A therapy machine's screen stands on a post in front of its platform, and this part ties the foot of that post to the platform's rim. Measured from the post's axis, the foot is an upright tube of 120 mm diameter. The rim is a level 50 mm tube, bent to a radius of 480 mm and bulging toward the post, that crosses 224 mm away, with its axis at the same height, 33 mm above the floor. From the rim a steel tongue, 20 mm thick and 30 mm high, reaches back to 110 mm from the post. Its right face lies 37 mm right of the centre line and has M8 threads at 125 and 180 mm. The post must come off for transport. A screen cable with a plug that needs a 16 mm opening passes from rim to foot. Someone may push the screen with 100 N, 866 mm above the part's axis. We need 120 a year.

The push bends the part with 100 × 0.866 = 87 N m, and the cable needs a way through, so a closed tube suits both. I take 80 × 40 × 3 box tube in S235, lying flat: 87,000/8,900 = 10 MPa.

Its inside is 74 × 34 mm. It slips over the 30 mm high tongue with 2 mm to spare above and below, and its right wall meets the tongue's face at 37 mm. Two 9 mm holes in that wall, at 125 and 180 mm, take the M8 screws that draw wall and tongue together. The tongue's weld to the rim must be flush on that right face and stay under 2 mm proud above and below, or the tube won't go home. A fillet ground flush would be ground away, so the tongue's end gets a 5 mm bevel on that side, which is welded full and then ground. To the left of the tongue 54 mm stays free for the cable and its plug.

Both ends are saddles: one of 120 mm diameter, welded to the foot, and one of 50 mm that sits against the rim and stays unwelded, so the post can come off. As the rim is curved, this saddle touches it in the middle and stands 40²/(2 × 480) = 1.7 mm off at the tube's sides; the screws hold the tube, not the saddle. The tube is sawn and coped, with no other work than the two holes.

CAD program (FreeCAD, mm):

```python
"""Outrigger. x runs from the post's axis toward the rim, y to the right as seen from the platform, z up from the tube's own axis."""

import FreeCAD as App
import Part
from FreeCAD import Vector

Y = Vector(0, 1, 0)
Z = Vector(0, 0, 1)

RIM_TUBE = dict(type="tube", d=50, wall=3)
BASE_X = -263
RIM_R = RIM_TUBE["d"] / 2
BOW_R = 480
BOW_SHIFT = 25
POST_X = -992
POST_FOOT_D = 120
TONGUE_SCREWS = (125, 180)
CLEAR = {3: 3.4, 4: 4.5, 5: 5.5, 6: 6.6, 8: 9, 10: 11, 12: 13.5}


def cope(centre, along, d):
    """The saddle by which a tube's end sits on a round one."""
    saddle = Part.makeCylinder(d / 2, 400, centre - along * 200, along)
    if along == Z:  # keep the cylinder's seam clear of the tube
        saddle = saddle.rotated(centre, along, 180)
    return saddle


def bar(w, h, r, start, end):
    box = Part.makeBox(end - start, w, h, Vector(start, -w / 2, -h / 2))
    return box.makeFillet(r, [e for e in box.Edges if e.BoundBox.XLength > 1])


def stock(section, start, end):
    w, h, wall, r = (section[key] for key in ("w", "h", "wall", "r"))
    return bar(w, h, r, start, end).cut(bar(w - 2 * wall, h - 2 * wall, r - wall, start, end))


BOW_FRONT = BASE_X - BOW_SHIFT - BOW_R - POST_X  # from the post's axis to the rim's, where the rim comes nearest
OUTRIGGER = dict(type="box", w=80, h=40, wall=3, r=5)
OUTRIGGER_SIDE, OUTRIGGER_WALL = OUTRIGGER["w"] / 2, OUTRIGGER["wall"]
OUTRIGGER_HOLES = [
    Part.makeCylinder(CLEAR[8] / 2, OUTRIGGER_WALL + 2, Vector(x, OUTRIGGER_SIDE + 1, 0), -Y)
    for x in TONGUE_SCREWS
]

outrigger = stock(OUTRIGGER, 44, BOW_FRONT - 14)
outrigger = outrigger.cut(cope(Vector(0, 0, 0), Z, POST_FOOT_D))
outrigger = outrigger.cut(cope(Vector(BOW_FRONT, 0, 0), Y, 2 * RIM_R))
for hole in OUTRIGGER_HOLES:
    outrigger = outrigger.cut(hole)

result = outrigger
Part.show(result)
```
